Under the rear hood of a gluing machine, a cross beam bears the front half of a hose mast's foot. It rests on two frame rails with M6 threads, 952.5 mm either side of the machine's middle, and fills the 40 mm between their tops and the hood sheet. The mast's M6 screws pass through hood and beam 90 mm either side of the middle, 4 mm in front of the beam's centre line, with nuts below; together they press down with 400 N. The machine's moving arm passes 4.5 mm under the ends of these screws. The beam goes in after a 1.83 m long guide support has been lowered through its place, and must lift out again. Forty a year, indoors.

The beam has to be removable, so it is screwed down and not welded. It is a 40 x 40 x 3 tube in S235, sawn to 1,945 mm so that its ends cover the frame rails.

At each end the lower wall has a 6.6 mm hole for the M6 screw, and the upper wall a 14 mm hole that lets head and key through. The screw clamps one wall only, and the hood sheet lies flat on top.

The mast's screws clamp the full height. Their holes are 12.1 mm through both walls, for welded sleeves that stop the tube from caving in.

With 200 N on each side, 862 mm from the end screw, the tube sees 50 MPa at the section through these holes and sags up to 3 mm. I accept that, as the mast carries only a hose and does not guide the glue, and the moving arm still clears the ends of the mast's screws by 1.5 mm.

CAD program (build123d, mm):

```python
"""Hood beam."""

from build123d import *

UP = (0, 0, 1)
SIDES = (-1, 1)
CUT = Mode.SUBTRACT


def about(size, middle=0):
    return middle - size / 2, middle + size / 2


CLEAR = {3: 3.4, 4: 4.5, 5: 5.5, 6: 6.6, 8: 9}
WIDTH, DEPTH, WALL = 1980, 1370, 75
HOOD_DEPTH = 160
HOOD_T = 2
OUT_X, REAR_Y = WIDTH / 2, DEPTH / 2
LIP_Y = REAR_Y - HOOD_DEPTH
TUBE = 40
TUBE_WALL = 3
HALF = TUBE / 2
FRAME_X = OUT_X - WALL / 2
SPAN = 2 * FRAME_X - TUBE
HOOD_BEAM_Y = LIP_Y + HOOD_T + HALF
SLEEVE_HOLE = 12.1
BASE_SCREW_X, BASE_SCREW_YS = 90, (543, 657)


def on_face(spots, out):
    """Places at these spots, their z pointing out of the face."""
    return [Plane(origin=spot, z_dir=out).location for spot in spots]


def drill(spots, out, d, depth):
    if spots:
        with Locations(*on_face(spots, out)):
            Cylinder(d / 2, depth, align=(Align.CENTER, Align.CENTER, Align.MAX), mode=CUT)


def tube(plane, ends, w=TUBE, h=TUBE, wall=TUBE_WALL):
    """Hollow section to EN 10219, along the plane's normal."""
    with BuildSketch(plane.offset(ends[0])) as outline:
        RectangleRounded(w, h, 2 * wall)
        RectangleRounded(w - 2 * wall, h - 2 * wall, wall, mode=CUT)
    extrude(outline.sketch, ends[1] - ends[0])


with BuildPart() as beam:
    tube(Plane.YZ, about(SPAN + 2 * TUBE))
    ends = [(s * FRAME_X, 0, HALF) for s in SIDES]
    drill([(s * BASE_SCREW_X, BASE_SCREW_YS[0] - HOOD_BEAM_Y, HALF) for s in SIDES], UP, SLEEVE_HOLE, TUBE)
    drill(ends, UP, CLEAR[6], TUBE)
    drill(ends, UP, 14, TUBE_WALL)

result = beam.part
```
